A 100 mm vacuum butterfly valve needs a part between its swinging disc and the shaft, to stop the disc's 3 mm seal cord from being dragged out as it slides into a conical seat. Measured down from the shaft's flat underside, the disc's upper face lies at 2 mm, the cord sits round a 95.2 mm diameter on a ledge at 7.4 mm, and the seat is 100 mm across at 6 mm, widening upward by 11.6 degrees a side; five M4 screws, 20 mm apart in a row 1.5 mm beside the disc's centre, run from shaft to disc, and a shallow vent channel crosses the disc's face on the diameter square to that row. One atmosphere loads the disc with 800 N from either side, no gas may stay trapped at 1e-5 Pa, the valve is baked at 120 °C, and we make 300 a year on lathes without a face-grooving tool.

The cord needs a groove with a mouth narrower than itself. Cut in one piece, that dovetail would call for an undercutting tool, so this plate forms only its upper half. Its inner cone opens downward, where an ordinary boring tool reaches it.

The lip ends 4.95 mm below the shaft's flat. That leaves 7.4 − 4.95 = 2.45 mm above the disc's ledge, too little for a 3 mm cord to pull through. At 99.8 mm across, the lip clears the seat by about 0.3 mm a side, and its outer corner is rounded by 0.2 mm.

The middle is 2 mm thick and fills the space between disc and shaft. A 95.25 mm recess centres the plate on the disc with 0.05 mm of play, and five 4.5 mm holes pass the screws. A 1.5 mm hole at the edge meets both the disc's channel and the space behind the cord, so neither traps gas. The plate is turned and drilled from 304, which stands vacuum and bake without a coating.

The part in OpenSCAD (millimetres):

```openscad
// Clamp plate.

$fn = 96;

PLAY = 0.05;
CLEAR = 4.5;  // M4
DISC_RING = [92, 3, 95.2, 4.8];  // soft, to seat lightly
OFFSET = 1.5;  // shaft beside the bore's centre, so that the disc lifts as it turns
DISC_D = 98.4;
DISC_SCREWS = 5;
DISC_PITCH = 20;
DISC_LEDGE = 7.4;
CLAMP_T = 2;
DOVETAIL_MOUTH = 2.45;  // the plate's lip closes a half dovetail over the ring; two pieces instead of one
CLAMP_RIM = 3;
UPPER_LIP_D = 99.8;
LIP_L = 0.5;
LIP_R = 0.2;
DISC_VENT_D = 1.5;  // vents the dovetail
DISC_VENT_X = -47.3;
LIP_AT = DISC_LEDGE - DOVETAIL_MOUTH;
DOVETAIL_AT = DISC_LEDGE - DISC_RING[3];
SCREW_ROW = [for (i = [0 : DISC_SCREWS - 1]) (i - (DISC_SCREWS - 1) / 2) * DISC_PITCH];

register = (DISC_RING[2] + PLAY) / 2;
lip = UPPER_LIP_D / 2;
eps = 0.1;

module section() {
    polygon(concat(
        [
            [0, 0],
            [0, -CLAMP_T],
            [register, -CLAMP_T],
            [register, -DOVETAIL_AT],
            [lip - LIP_L / 2, -LIP_AT]
        ],
        [for (a = [-90 : 7.5 : 0])
            [lip - LIP_R + LIP_R * cos(a), -LIP_AT + LIP_R + LIP_R * sin(a)]],
        [
            [lip, LIP_L - LIP_AT],
            [DISC_D / 2, -CLAMP_RIM],
            [DISC_D / 2, 0]
        ]
    ));
}

module hole(d) {
    translate([0, 0, -LIP_AT - eps])
        cylinder(d = d, h = LIP_AT + 2 * eps);
}

difference() {
    rotate_extrude($fn = 360)
        section();

    for (y = SCREW_ROW)
        translate([OFFSET, y, 0])
            hole(CLEAR);

    translate([DISC_VENT_X, 0, 0])
        hole(DISC_VENT_D);
}
```
